We need the rim of a driving wheel for a heavy, slow cart. It holds two press-on tyres side by side, each 100 mm wide on a steel band of nominal 228.6 mm bore. The supplier bores the bands 0.4 mm under whatever seat we give him.

Take z = 0 at the inner tyre's inner edge, outward positive. A fixed plate stands at z = -8, and the rim may not pass z = 200. A wheel disc, 205 mm across and 15 thick, is welded inside the rim with its inner face at z = 137. Inward of the disc, a fixed bearing housing and its screws fill a 156 mm circle.

Load 20 kN, torque up to 480 N m, about 56 rpm. The tyres will be replaced in a press.

Press fits need a round, true seat, so I turn the rim from thick S355 tube. Tyre seat, shoulder and disc seat are cut in one chucking, which keeps tread and wheel disc concentric.

The seat is 228.68 mm over the full 200, with a 3 mm lead-in taper at the outer end. At the inner end a shoulder, 236 mm across and 4 thick, gives the press something to push the first band against. It ends at z = -4, so 4 mm remain to the fixed plate.

The bore is 203 mm, well clear of the housing, and leaves a wall of nearly 13 mm under the inner band. From z = 137 outward it opens to 205.2, so the disc drops in against a step and is located before welding. Short, staggered weld runs keep the seat round.

CAD program (build123d, mm):

```python
"""Wheel drum."""

from functools import cache
from build123d import *

TYRE_W = 100
DRUM_D = 228.6
DRUM_BORE = 203
WHEEL_Y = 410
DRUM_SHOULDER, DRUM_SHOULDER_T = 236, 4
DISC_D = 205
DISC_Y = 547


def outline(points):
    """A polygon through (x, y) points; a third number rounds that corner."""
    with BuildSketch() as sketch:
        Polygon(*[p[:2] for p in points], align=None)
        for x, y, radius in [p for p in points if len(p) == 3]:
            fillet(sketch.vertices().sort_by_distance((x, y, 0))[0], radius)
    return sketch.sketch


def half_section(points):
    """A profile of (radius, z) points, to be revolved about z."""
    return Plane.XZ * outline(points)


DRUM_L = 2 * TYRE_W
DRUM_PROFILE = [(DRUM_D / 2 - 1, DRUM_L), (DRUM_D / 2 + 0.04, DRUM_L - 3), (DRUM_D / 2 + 0.04, 0), (DRUM_SHOULDER / 2, 0), (DRUM_SHOULDER / 2, -DRUM_SHOULDER_T)]
DRUM_SEAT = [(DISC_D / 2 + 2, DRUM_L), (DISC_D / 2 + 0.1, DRUM_L - 2), (DISC_D / 2 + 0.1, DISC_Y - WHEEL_Y), (DRUM_BORE / 2, DISC_Y - WHEEL_Y)]


@cache
def make_wheel_drum():
    """Seat for two press-on tyres of 9 in bore, with a shoulder to press them against."""
    with BuildPart() as drum:
        revolve(half_section([*DRUM_PROFILE[::-1], *DRUM_SEAT, (DRUM_BORE / 2, -DRUM_SHOULDER_T)]), Axis.Z)
    return drum.part


result = make_wheel_drum()
```
